- Carries two brackets of a vacuum oven's chamber across the floor of its base pan. Each oven has a front and a rear one, identical: 4,000 a year.
- Datum: the rail's middle, on the floor.
- Pan: 477.6 mm wide inside. Lips 22 wide overhang both ends, 27.6 above the floor. The rail is lowered through a gap of 469 x 61 and slides under them.
- Brackets: pads 28 long and 30 across the rail, with M6 bolts at x ±189.5 that reach 7.8 below the pads.
- Front position: foot nuts, 11 across, sit at x ±210, 8 off the centreline; their screws rise 7.8 from the floor.
- Rear position: a screw with an 8 mm head and its driver pass upright at x ±228 on the centreline.
- Chamber and samples weigh up to 50 kg. With loaded shelves pulled out, most of it lies on the front rail; allow for all: 490 / 2 = 245 N a bracket.

A hat section suits this job: it lifts the bolts off the floor and offers two brims for spot welds. I laser cut and bend it from 1.2 mm S235 and coat it together with the pan.

The height of 14 mm leaves 12.8 mm inside. Bolts reaching down 7.8 mm end 6.2 mm above the floor, and the foot screws end 5 mm under the top. Between the legs, the foot nuts clear the nearer one by 3.3 mm.

The top is 36 mm wide. After its bends 31.2 mm stays flat, enough for the 30 mm pad, so the 245 N goes almost straight into the legs.

With brims of 12 mm the rail is 60 mm wide and passes the 61 mm gap. Its 468 mm length takes the load close to the pan's stiff sides.

At each end an open slot, 10 mm wide, lets screw and driver pass. Holes of 8.7 mm take pressed-in M6 nuts, as 1.2 mm of sheet holds barely one turn of thread.

The part in CadQuery (millimetres):

```python
"""Base rail. Hat section from wall to wall of the base pan, under each ring of the chamber"""

import cadquery as cq

WIDTH = 480
SIDE = WIDTH / 2
BASE_T = 1.2
CLINCH = {3: (4.2, 6.3, 1.5), 4: (5.4, 7.9, 2), 6: (8.7, 11, 4)}  # hole, body, height
RAIL_L, RAIL_W, RAIL_H, RAIL_BRIM, RAIL_T = 468, 36, 14, 12, BASE_T
SHELL_SCREW_X = SIDE - 12
DRIVER_HOLE = 10
ROOM_W = 300
WALL = 2.5
OUT_X = ROOM_W / 2 + WALL
RIB_H = 20
MOUNT_BOLT = 17
MOUNT_X = OUT_X + RIB_H


def at_bend(e):
    """Whether a lengthwise edge is at a bend, not at the free edge of a brim."""
    return abs(e.Center().y) < (RAIL_W + RAIL_BRIM) / 2


edge = RAIL_W / 2 - RAIL_T
brim = RAIL_W / 2 + RAIL_BRIM
under = [(edge, RAIL_H - RAIL_T), (edge, 0), (brim, 0)]
over = [(brim, RAIL_T), (RAIL_W / 2, RAIL_T), (RAIL_W / 2, RAIL_H)]
half = under + over

rail = (
    cq.Workplane("YZ")
    .polyline(half + [(-u, v) for u, v in half[::-1]])
    .close()
    .extrude(RAIL_L / 2, both=True)
)
# insides of the bends, then their outsides
rail = rail.edges("|X").edges("not(<Z or >Z)").filter(at_bend).fillet(RAIL_T)
rail = rail.edges("|X").edges("<Z or >Z").filter(at_bend).fillet(2 * RAIL_T)

rail = (
    rail.copyWorkplane(cq.Workplane("XY"))
    # the way to a screw of the shell
    .rarray(RAIL_L, 1, 2, 1)
    .slot2D(RAIL_L - 2 * SHELL_SCREW_X + DRIVER_HOLE, DRIVER_HOLE)
    .cutBlind(RAIL_H)
)
rail = (
    rail.copyWorkplane(cq.Workplane("XY"))
    .rarray(2 * (MOUNT_X + MOUNT_BOLT), 1, 2, 1)
    .circle(CLINCH[6][0] / 2)
    .cutBlind(RAIL_H)
)

result = rail
```
